On the side of our X-ray stand's moving carriage sits a sheet steel box where the cable hoses meet. Technicians reach its terminals through a window in the outer wall, and that window needs a closure.

Measure from the window's centre. The window is 208 mm long and 76 mm high with 10 mm corners. The wall round it is flat over 266 × 94 mm; beyond that height it curves away. M4 threads are ready in the wall at 113 mm either way along the length and 28 mm up and down.

The closure carries no load except a push by hand. It travels with the carriage at under 0.1 m/s, close to the radiographer, so nothing on it should snag clothing. Wiped daily. Quantity: 120 a year.

A flat plate is enough, because the wall is flat and nothing loads it. I cut it by laser from 1.5 mm DC01 and paint it.

At 244 × 92 mm it stays on the flat part of the wall, with 1 mm to spare above and below. It laps the window by 8 mm along the long edges and by 18 mm at the ends. The ends need more because the four threads are there, 9 mm outside the window. The 4.5 mm holes then also have 9 mm to the plate's own edge.

The corners have an 8 mm radius, so they do not catch a sleeve. There are no folds: a rim would stand out from the box and would have to clear the curve of the wall.

The model, in CadQuery:

```python
"""Junction lid."""

import cadquery as cq

CLEAR = {3: 3.4, 4: 4.5, 5: 5.5, 6: 6.6, 8: 9, 10: 11, 12: 13.5}  # clearance holes, ISO 273 medium


def corners(half_x, half_y, centre=(0, 0)):
    return [(centre[0] + i * half_x, centre[1] + j * half_y) for j in (-1, 1) for i in (-1, 1)]


JUNCTION_LID = (244, 92)
JUNCTION_LID_SCREWS = corners(113, 28)
COVER_SHEET = 1.5

lid = (
    cq.Workplane("XY")
    .rect(*JUNCTION_LID)
    .extrude(COVER_SHEET)
    .edges("|Z")
    .fillet(8)
    .faces(">Z")
    .workplane(origin=(0, 0, COVER_SHEET))
    .pushPoints(JUNCTION_LID_SCREWS)
    .hole(CLEAR[4])
)

result = lid
```
